Swings ±135° in the fork of a robot's forearm and carries the tool drive. Datum: wrist centre; bend axis y; tool toward −x.
- Fork faces at y = ±33
- Bend reducer at +y: fixed housing 70 across to y = 26, nose 62 with a lip seal 62 × 68 × 3; its output, 34 across, ends at y = 12, with ten M4 threads on a 27 circle
- At −y: bearing 25 × 37 × 7, from y = −20 to −27, on a fixed trunnion, with a 5 mm wide seal outside it
- Two mitre gears meet at the centre, 20 teeth, module 1, along −y and −x; greased after assembly
- Tool drive: face x = −38, nose 24 across and 17 long, four M3 on a 52 square
- 34 N m peak about y, 18 N m held
- Coolant; 400 a year

Three bores meet in a body only 64 mm wide, which leaves the fork 1 mm on each side. I cast it in A356 as a 74 mm barrel with a square block in front, and bore every seat from the solid.

An 8 mm wall across the barrel takes the reducer's output. The mitre gear covers three of the ten screw places, so seven M4 remain. At 34 N m they need 34 / (0.0135 × 0.15 × 7) = 2.4 kN each, within a 12.9 screw. They go in from the trunnion's side, through a 35 bore.

Round the reducer the rim is only 1.7 mm thick. It shields the seal and carries no load, but it must be handled with care in machining.

The 37.02 bearing seat is 12 deep, for bearing and seal together. On top, two plugged M4 ports open into the gear room for grease, and there are two small M3 threads.

The part in CadQuery (millimetres):

```python
"""Wrist housing."""

import math
import cadquery as cq

PITCH = {3: 0.5, 4: 0.7, 5: 0.8, 6: 1, 8: 1.25, 10: 1.5}  # ISO 261 coarse
TAP_DRILL = {3: 2.5, 4: 3.3, 5: 4.2, 6: 5, 8: 6.8, 10: 8.5}
CLEAR = {3: 3.4, 4: 4.5, 5: 5.5, 6: 6.6, 8: 9}  # ISO 273 medium
DRILL_POINT = 118
BOND = 0.02  # play of a bearing ring or hub that sits in retaining compound
DRAFT = 1.1
SLOPE = math.tan(math.radians(DRAFT))
J5_D, J5_LENGTH, J5_OUT_D, J5_OUT_CIRCLE = 70, 21, 34, 27
J5_SEAL_D = 68
PRONG_IN = 33
BARREL_R, BARREL_HALF, BLOCK_HALF, BLOCK_X, BLOCK_R = 37, 32, 32, 38, 7
J5_FACE = PRONG_IN - J5_LENGTH
J5_WALL = 8
WRIST_PILOT = 2.5  # the outputs of J5 and J6 go so deep into wrist and flange
J6_DEPTH = 18
CARRIER_HALF = 31.5


def spun(points):
    """The solid that a half section of (radius, z) sweeps about z."""
    return cq.Workplane("XZ").polyline(points).close().revolve(360, (0, 0, 0), (0, 1, 0))


def drill(d, depth, core, deep):
    """A blind hole with a drill point, down from z = 0."""
    points = [(0, 0), (d / 2, 0), (d / 2, -depth)]
    if deep > depth:
        points += [(core / 2, -depth), (core / 2, -deep)]
    return spun(points + [(0, -deep - core / 2 / math.tan(math.radians(DRILL_POINT / 2)))])


def tap(d, depth):
    """A blind thread: the tap needs room under its tip."""
    return drill(d, depth, TAP_DRILL[d], depth + 3 * PITCH[d])


def bore(place, steps, lead=0.5):
    """A stepped bore that goes down from a face: (diameter, depth) from the mouth inward, each step with its lead-in."""
    points, z = [(0, 0)], 0
    for d, depth in steps:
        points += [(d / 2 + lead, z), (d / 2, z - lead)] if lead else [(d / 2, z)]
        points.append((d / 2, -depth))
        z = -depth
    return cq.Workplane(place).eachpoint(spun(points + [(0, z)]), True)


def wrist_skin():
    """The barrel and the square block in front of it, drafted from the middle."""
    middle, top = BARREL_R + SLOPE * BARREL_HALF, BLOCK_HALF + SLOPE * BARREL_HALF
    barrel = (
        cq.Workplane("XY")
        .polyline([(0, -BARREL_HALF), (BARREL_R, -BARREL_HALF), (middle, 0), (BARREL_R, BARREL_HALF), (0, BARREL_HALF)])
        .close()
        .revolve(360, (0, 0, 0), (0, 1, 0))
    )
    side = CARRIER_HALF
    section = (
        cq.Sketch()
        .polygon([(0, -top), (side, -BLOCK_HALF), (side, BLOCK_HALF), (0, top),
                  (-side, BLOCK_HALF), (-side, -BLOCK_HALF), (0, -top)])
        .vertices("<X or >X")
        .fillet(BLOCK_R)
    )
    block = cq.Workplane("YZ").placeSketch(section).extrude(-BLOCK_X)
    return barrel.union(block)


def make_wrist_housing():
    j5_seat = bore(
        cq.Plane((0, BARREL_HALF, 0), (1, 0, 0), (0, 1, 0)),
        ((J5_D + 0.6, 6.5), (J5_SEAL_D, 10), (64, BARREL_HALF - J5_FACE - WRIST_PILOT), (J5_OUT_D, BARREL_HALF - J5_FACE)),
        0.3,
    )
    trunnion_seat = bore(
        cq.Plane((0, -BARREL_HALF, 0), (1, 0, 0), (0, -1, 0)),
        ((37 + BOND, 12), (35, BARREL_HALF + J5_FACE - J5_WALL)),
        0.3,
    )
    j6_seat = bore(cq.Plane((-BLOCK_X, 0, 0), (0, 0, 1), (-1, 0, 0)), ((24, J6_DEPTH),))
    mitre_room = bore(cq.Plane((J6_DEPTH - BLOCK_X, 0, 0), (0, 0, 1), (-1, 0, 0)), ((22.4, 12), (19.4, 14)), 0)

    # the mitre gear takes the place of the other three
    j5_out_holes = (
        cq.Workplane("XZ", origin=(0, J5_FACE - J5_WALL, 0))
        .polarArray(J5_OUT_CIRCLE / 2, -108, 216, 7)
        .circle(CLEAR[4] / 2)
        .extrude(-J5_WALL)
    )
    wrist_taps = cq.Workplane("ZY", origin=(-BLOCK_X, 0, 0)).rarray(52, 52, 2, 2).eachpoint(tap(3, 7), True)
    port = cq.Workplane("XY").circle(9 / 2).extrude(6).faces("<Z").workplane().circle(4 / 2).extrude(26)
    wrist_ports = cq.Workplane("XY").pushPoints([(-1, 0, 32), (-13, 5, 31)]).eachpoint(port, True)
    wrist_top_taps = (
        cq.Workplane("XY", origin=(0, 0, 32.5)).pushPoints([(-32, -12), (-32, 12)]).eachpoint(tap(3, 5), True)
    )
    wrist_zero = drill(2, 1.2, 2, 1.2).translate((0, 3 - BARREL_HALF, BARREL_R + 0.5))

    return (
        wrist_skin()
        .cut(j5_seat)
        .cut(trunnion_seat)
        .cut(j6_seat)
        .cut(mitre_room)
        .cut(j5_out_holes)
        .cut(wrist_taps)
        .cut(wrist_ports)
        .cut(wrist_top_taps)
        .cut(wrist_zero)
    )


result = make_wrist_housing()
```
